Design the plate through which a drive nut carries a carriage. Two springs hold it down on its stops, and it lifts off them when the carriage is blocked on the way up.

Positions: x from the screw's axis, y back from the head's centre (the axis is at y 93), z over the carriage's underside.
- It rests at z 61 on the nut's plate and on two shoulders at x ±29, y 93. From each shoulder an 8 mm pin rises through it.
- The springs are 18 mm outside, stand round those pins, and start at z 65. They press with 65 N each, and with 103 N after 9 mm of lift.
- The ball nut, 24 mm across, rises through the middle.
- Room: y 73 to 110. A switch fills the space beyond x 40.5 and y 100.
- It must slide freely; 500 a year.

The springs press straight above the shoulders and the nut's plate, so this piece is hardly bent, even at 103 N a side. Its size follows from what it must clear and locate.

It is 5 mm thick. Recesses 18.5 mm wide and 1 mm deep centre the springs and put their ends at z 65. Holes of 8.2 mm slide on the pins with 0.2 mm of play. The 26 mm hole in the middle leaves 1 mm round the ball nut, with 4 mm of metal in front of it and 3 mm behind.

The outline is 81 mm wide and 33 mm deep. It tapers toward its ends, and 8 mm corners take it past the switch with about 1 mm to spare.

Aluminium 6061-T6 keeps it light. At 500 a year it is milled in a vise, then turned over and faced to thickness.

The model, in FreeCAD:

```python
"""Spring seat."""

import FreeCAD as App
import Part
from FreeCAD import Vector


def pair(x, y, z):
    return [(-x, y, z), (x, y, z)]


WEB_Y = 148
SCREW_Y = 93
Z_RAIL_H = 28
SLIDER_Y = (110, WEB_Y - Z_RAIL_H)
CROSS_Y = 73
NUT_Z = 51
SPRING_AT = pair(29, SCREW_Y, 0)
SPRING_D = 18
SPRING_POCKET = 1
NUT_TOP = NUT_Z + 10
SEAT_T = 5
SPRING_PIN_D = (8, 12)


def mirrored(points):
    """The whole outline from its right half."""
    return points + [(-p[0], *p[1:]) for p in reversed(points)]


top = NUT_TOP + SEAT_T
points = mirrored([(14, CROSS_Y + 3), (40.5, SCREW_Y - 9), (40.5, SCREW_Y + 9), (14, SLIDER_Y[0] - 1)])
corners = [Vector(x, y, NUT_TOP) for x, y in points]
seat = Part.Face(Part.makePolygon(corners + corners[:1])).extrude(Vector(0, 0, SEAT_T))
seat = seat.makeFillet(8, [e for e in seat.Edges if e.BoundBox.ZLength > SEAT_T / 2])

holes = [Part.makeCylinder(26 / 2, SEAT_T, Vector(0, SCREW_Y, NUT_TOP))]
for x, y, _ in SPRING_AT:
    holes.append(Part.makeCylinder((SPRING_D + 0.5) / 2, SPRING_POCKET, Vector(x, y, top - SPRING_POCKET)))
    holes.append(Part.makeCylinder((SPRING_PIN_D[0] + 0.2) / 2, SEAT_T, Vector(x, y, NUT_TOP)))
for hole in holes:
    seat = seat.cut(hole)

result = seat
Part.show(result)
```
